This is the see-through main plate of a small robot car, 50,000 a year for dry indoor use, and its hole pattern must be changeable within two weeks. From a datum on its underside, 11.25 mm above the middle of the axle (x across, y to the tail), it meets gear cases at x = ±28.5 to ±47.3; 10 x 2.5 mm bracket stems against both faces of each case at y = 20.5, with M3 nuts on the inner stems 2.5 mm below the underside, held by a 5.5 mm spanner; 26 mm sensor discs at x = ±22.5 on the axle, with 14 x 6 mm fork sensors; a 13.5 x 8.5 mm switch at y = 27.7; holder screws at (±7.7, 67.5); and castor screws 36 x 22 mm apart round y = 111, all M3. Tyres start at x = ±53.3 for y within ±31; payload and cells weigh 6 N, 5.8 x 4.5 mm plugs must pass behind the holder, and boards and front sensors of many patterns must fit.

A pattern that changes in two weeks rules out a mould, so the plate is laser-cut. Clear acrylic cuts clean and shows the wiring.

The body is 100 mm wide, 3.3 mm clear of each tyre, and widens to about 151 mm ahead of them to carry front sensors. At 2.5 mm thick, 6 N midway between axle and castor, 111 mm apart, gives 167 N·mm. The section at the brackets has 74 mm³, so nominal stress is at most 2.3 MPa.

Inner stems pass through 2.8 x 10.3 mm slots. Outer ones enter notches open to the edge, so they can slide in after the gear case. Beside each inner slot, a 4.5 x 13.5 mm opening clears the upper nut and its spanner.

Cross-shaped windows admit the discs and the forks. Between the window's inner edge, at x = ±14.05, and the case there is 14.45 mm for a 14 mm fork; an edge 0.5 mm further out would leave 13.95 mm, which is 0.05 mm too little. The edge at x = ±14.05 leaves 1.4 mm of acrylic to the next hole. An 18 x 5.5 mm slot passes the plugs. Rows of slots and 3.3 mm holes take boards.

CAD program (CadQuery, mm):

```python
"""Deck."""

import cadquery as cq

M3_HOLE = 3.3
CASE_T = 18.8
MOUNT_X = -20.5
SHEET = 2.5
CASE_X = 28.5  # inner faces of the gear cases
DECK_HALF, BUMPER_HALF, BUMPER_BACK, NOSE_Y = 50, 75.5, -44, -77.5
BUMPER_ARCS = ((48, -70), (67, -59))  # where the bumper's three radii meet
TAIL_Y, TAIL_CORNER_Y, TAIL_R = 128, 120, 7
ROUND_HOLE_Y, ROUND_HOLE_D = -48, 19
SLOT_W, FRONT_SLOT_Y, FRONT_SLOT_L = 4.5, -65.5, 65
WING_SLOT_AT, WING_SLOT_L, WING_SLOT_ANGLE = (50, -57.5), 34, 30
WING_HOLE_D, WING_HOLE_PITCH, WING_HOLE_OFF = 2.5, 7, (1.5, -6.3)
SHORT_SLOT_L, SHORT_SLOT_PITCH, FRONT_ROW, REAR_ROW = 9.5, 8, (33, -43.5), (41, 84)
WINDOW_X, WINDOW_LONG, WINDOW_SHORT = 21.8, (6.5, 21.5), (15.5, 7)  # set inward of the disc, so that a 14 mm fork fits beside the gear case
SPARE_HOLES = [(7, -73), (24.5, -59), (41.5, -35), (40.5, -28.5), (24.5, -21.5), (33, -16.5), (0, 0), (11, 0), (33.5, 0), (0, 15),
               (45, 39.5), (45, 45), (45, 57), (45, 69.5), (45.5, 115.5), (28, 121)]
LARGE_HOLE_AT, LARGE_HOLE_D = (14.5, 32), 5
LEAD_HOLE_AT, LEAD_HOLE_D = (7.5, 36.5), 3.6  # the switch's lugs stand above the deck; their leads go down here
LEAD_SLOT_Y, LEAD_SLOT = 101.5, (18, 5.5)  # behind the holder; it passes the motors' plugs and the switch's leads
STEM_W = 10
SLOT_PLAY = 0.3
SPANNER_ROOM = (4.5, 13.5)  # clears the upper nut and the head of the 5.5 open spanner that holds it
HOLDER_Y = 67.5
CELL_PITCH = 15.4
BAYS = [(k - 1.5) * CELL_PITCH for k in range(4)]
HOLDER_SCREWS = [(BAYS[1], 0), (BAYS[2], 0)]
SWITCH_Y = 27.7
SWITCH_CUT = (13.5, 8.5)
CASTOR_Y = 111
CASTOR_HOLES = (36, 22)


def both_sides(points):
    return sorted({(side * x, y) for x, y in points for side in (-1, 1)})


def rounded_rects(points, size, radius):
    return cq.Workplane().pushPoints(points).rect(*size).extrude(SHEET).edges("|Z").fillet(radius)


# right half of the plate
half = (
    cq.Workplane()
    .moveTo(-BUMPER_ARCS[0][0], BUMPER_ARCS[0][1])
    .threePointArc((0, NOSE_Y), BUMPER_ARCS[0])
    .tangentArcPoint(BUMPER_ARCS[1], relative=False)
    .tangentArcPoint((BUMPER_HALF, BUMPER_BACK), relative=False)
    .lineTo(DECK_HALF, BUMPER_BACK)
    .lineTo(DECK_HALF, TAIL_CORNER_Y)
    .threePointArc((0, TAIL_Y), (-DECK_HALF, TAIL_CORNER_Y))
    .close()
    .extrude(SHEET)
    .intersect(cq.Workplane().box(2 * BUMPER_HALF, 3 * TAIL_Y, SHEET, centered=(False, True, False)))
)
for corner, radius in (((DECK_HALF, TAIL_CORNER_Y), TAIL_R), ((DECK_HALF, BUMPER_BACK), 2), ((BUMPER_HALF, BUMPER_BACK), 1)):
    half = half.edges("|Z").edges(cq.selectors.NearestToPointSelector((*corner, SHEET / 2))).fillet(radius)

wing_cuts = (
    cq.Workplane()
    .transformed(offset=(*WING_SLOT_AT, 0), rotate=(0, 0, WING_SLOT_ANGLE))
    .slot2D(WING_SLOT_L, SLOT_W)
    .extrude(SHEET)
    .center(*WING_HOLE_OFF)
    .rarray(WING_HOLE_PITCH, 1, 3, 1)
    .circle(WING_HOLE_D / 2)
    .extrude(SHEET)
)
front_row = [(FRONT_ROW[0] + k * SHORT_SLOT_PITCH, FRONT_ROW[1]) for k in (-1, 0, 1)]
rear_row = [(REAR_ROW[0], REAR_ROW[1] + k * SHORT_SLOT_PITCH) for k in (-1, 0, 1)]

half = (
    half.cut(wing_cuts)
    .cut(rounded_rects(front_row, (SLOT_W, SHORT_SLOT_L), 0.5))
    .cut(rounded_rects(rear_row, (SHORT_SLOT_L, SLOT_W), 0.5))
    # cross-shaped window for the encoder disc and its fork sensor
    .cut(rounded_rects([(WINDOW_X, 0)], WINDOW_LONG, 0.5))
    .cut(rounded_rects([(WINDOW_X, 0)], WINDOW_SHORT, 0.5))
    # slot for the inner bracket
    .cut(
        cq.Workplane()
        .moveTo(CASE_X - SHEET / 2, -MOUNT_X)
        .rect(SHEET + SLOT_PLAY, STEM_W + SLOT_PLAY)
        .extrude(SHEET)
    )
    .cut(rounded_rects([(CASE_X - SHEET - SPANNER_ROOM[0] / 2, -MOUNT_X)], SPANNER_ROOM, 1))
    # notch for the outer bracket
    .cut(
        cq.Workplane()
        .moveTo(CASE_X + CASE_T + SHEET, -MOUNT_X)
        .rect(2 * SHEET + SLOT_PLAY, STEM_W + SLOT_PLAY)
        .extrude(SHEET)
    )
    .cut(cq.Workplane().moveTo(*LARGE_HOLE_AT).circle(LARGE_HOLE_D / 2).extrude(SHEET))
)

screw_holes = both_sides(SPARE_HOLES) + [(x, HOLDER_Y + y) for x, y in HOLDER_SCREWS]

deck = (
    half.union(half.mirror("YZ"))
    .cut(cq.Workplane().moveTo(0, FRONT_SLOT_Y).slot2D(FRONT_SLOT_L, SLOT_W).extrude(SHEET))
    .cut(cq.Workplane().moveTo(0, ROUND_HOLE_Y).circle(ROUND_HOLE_D / 2).extrude(SHEET))
    # 0.2 longer, as in any panel over 1.5 thick
    .cut(cq.Workplane().moveTo(0, SWITCH_Y).rect(SWITCH_CUT[1], SWITCH_CUT[0] + 0.2).extrude(SHEET))
    .cut(cq.Workplane().pushPoints(screw_holes).circle(M3_HOLE / 2).extrude(SHEET))
    .cut(cq.Workplane().center(0, CASTOR_Y).rarray(*CASTOR_HOLES, 2, 2).circle(M3_HOLE / 2).extrude(SHEET))
    .cut(cq.Workplane().moveTo(*LEAD_HOLE_AT).circle(LEAD_HOLE_D / 2).extrude(SHEET))
    .cut(cq.Workplane().moveTo(0, LEAD_SLOT_Y).slot2D(*LEAD_SLOT).extrude(SHEET))
)

result = deck
```
